Between a helicopter's body and its rotor drive, two frame plates stand in the airstream. This part fairs their right side; a partner on the left meets it on the centre line. Datum: rotor axis, top of the body.

- The right plate's outer face is 59 mm from the centre line. Screw heads stand 4.4 mm off it.
- Threads in the plate, M4: 25 mm ahead of the axis and 25 mm up; 115 mm behind and 80 mm up; 250 mm behind and 88 mm up.
- A 36 mm shaft turns upright on the centre line, 326 mm behind the axis, and passes through the fairing's underside. Setting the belt's tension moves it there by up to 1 mm, forward or aft.
- A drum turns above, from 150 mm up.
- It must come off for work on belt and bearings.
- Sun, rain and rotor wash.
- 20 a year.

This is a cowl and carries only air load, so it is vacuum formed in ASA with a 3 mm wall. Splitting the fairing on the centre line makes each half an open shell that leaves its tool, and lets it come off sideways with the rotor in place.

It stands 132 mm high, which keeps it 18 mm below the drum, and is about 650 mm long. The flat side lies about 69 mm from the centre line. Its inner face then clears the plate by 6.75 mm and the screw heads by more than 2 mm. The edge round that flat has a 30 mm radius, which helps the sheet to draw evenly.

Three 4.5 mm holes match the plate's threads. An aluminium spacer, 6.75 mm long, is glued inside at each hole, so that the screws don't pull the wall in. A half-round notch of 44 mm diameter passes the shaft with 4 mm of clearance, which leaves 3 mm at either end of the shaft's travel. A 38 mm notch would leave only 1 mm: the belt's setting alone can take that up, and the turning shaft then rubs the shell. The left half needs the same notch, which is asked of its designer. Notch and holes are cut in jigs after forming, and the gap is checked at each refit.

The model, in FreeCAD:

```python
"""Pylon right. The origin is on the rotor axis, 1590 below the top of the body; y runs aft, z up, and the right side is toward -x."""

import math
import FreeCAD as App
import Part
from FreeCAD import Vector

COUNTER_Y = 326
FRAME_HALF, PLATE = 55, 4  # between the side plates, and their thickness
CLEAR = {3: 3.4, 4: 4.5, 5: 5.5, 6: 6.6, 8: 9, 10: 11}


def drilled(d, depth, origin, z=Vector(0, 0, 1)):
    return Part.makeCylinder(d / 2, depth, origin, -z)


def within(x0, x1, y0, y1, z0, z1):
    return Part.makeBox(x1 - x0, y1 - y0, z1 - z0, Vector(x0, y0, z0))


PYLON_SCREWS = [(-25, 1615), (115, 1670), (250, 1678)]
PYLON_WALL = 3
GLUE_LINE = 0.1
POD_TOP = 1590
PYLON_HALF, PYLON_TOP = 69, 1722
PYLON_OUTLINE = [(-62, 1800, -5, 1770), (-128, 1716, -68, 1692), (-192, 1640, -122, 1606), (-268, 1566, -176, 1528), (-300, 1490, -190, 1480), (-160, 1420, -130, 1455), (60, 1420, 40, 1455),
                 (150, 1470, 100, 1490), (158, 1540, 112, 1556), (205, 1596, 180, 1626), (290, 1622, 284, 1652), (372, 1634, 356, 1662), (406, 1678, 376, 1688), (406, 1750, 376, 1742),
                 (340, 1820, 325, 1785), (100, 1835, 100, 1800)]  # y, z on the centre line, and where the flat side begins


def closed_curve(points):
    curve = Part.BSplineCurve()
    curve.interpolate(Points=points, PeriodicFlag=True, Parameters=[float(i) for i in range(len(points) + 1)])
    return curve


PYLON_CURVES = [closed_curve([Vector(0, *row[k:k + 2]) for row in PYLON_OUTLINE]) for k in (0, 2)]


def pylon_point(u, t):
    rim, side = (curve.value(u % 1 * len(PYLON_OUTLINE)) for curve in PYLON_CURVES)
    return rim + (side - rim) * (0.88 * (1 - math.sqrt(1 - max(t, 0) ** 2)) + 0.12 * t) + Vector(PYLON_HALF * t, 0, 0)


def skin_section(point, half, t, lift):
    """The outline at one distance from the centre plane, lifted off the skin along its normal."""
    points = []
    for k in range(64):
        u, v = k / 64, t
        for _ in range(4):
            p = point(u, v)
            normal = (point(u, v + 1e-6) - p).cross(point(u + 1e-4, v) - p)
            normal.normalize()
            p = p + normal * (lift * math.copysign(1, normal.x))
            v += (t * (half + lift) - p.x) / half
        points.append(Vector(t * (half + lift), p.y, p.z))
    return Part.Wire([closed_curve(points).toShape()])


def pylon_body(lift=0):
    sections = [skin_section(pylon_point, PYLON_HALF, math.sin(math.radians(-16 + 101 * k / 11)), lift) for k in range(12)]
    body = Part.makeLoft(sections, True, False, False, 8)
    flat_side = max(body.Faces, key=lambda f: f.CenterOfMass.x)
    return body.makeFillet(30 + lift, flat_side.Edges)


PYLON_SPACER = 6.75  # the pylon's halves come off for the belt and the upper bearings
PYLON_HOLES = [Vector(FRAME_HALF + PLATE + PYLON_SPACER + PYLON_WALL, y, z) for y, z in PYLON_SCREWS]


def make_pylon_left():
    outside, room = pylon_body(0), pylon_body(-PYLON_WALL)
    cowl = outside.common(within(GLUE_LINE, 100, -400, 500, POD_TOP + GLUE_LINE, PYLON_TOP))
    cowl = cowl.cut(room)
    cowl = cowl.cut(drilled(44, 70, Vector(0, COUNTER_Y, POD_TOP + 70)))  # the shaft is 36, and the belt's setting moves it by up to 1 either way
    for hole in PYLON_HOLES:
        cowl = cowl.cut(drilled(CLEAR[4], PYLON_WALL + 1, hole, Vector(1, 0, 0)))
    return cowl


result = make_pylon_left().mirror(Vector(0, 0, 0), Vector(1, 0, 0))
Part.show(result)
```
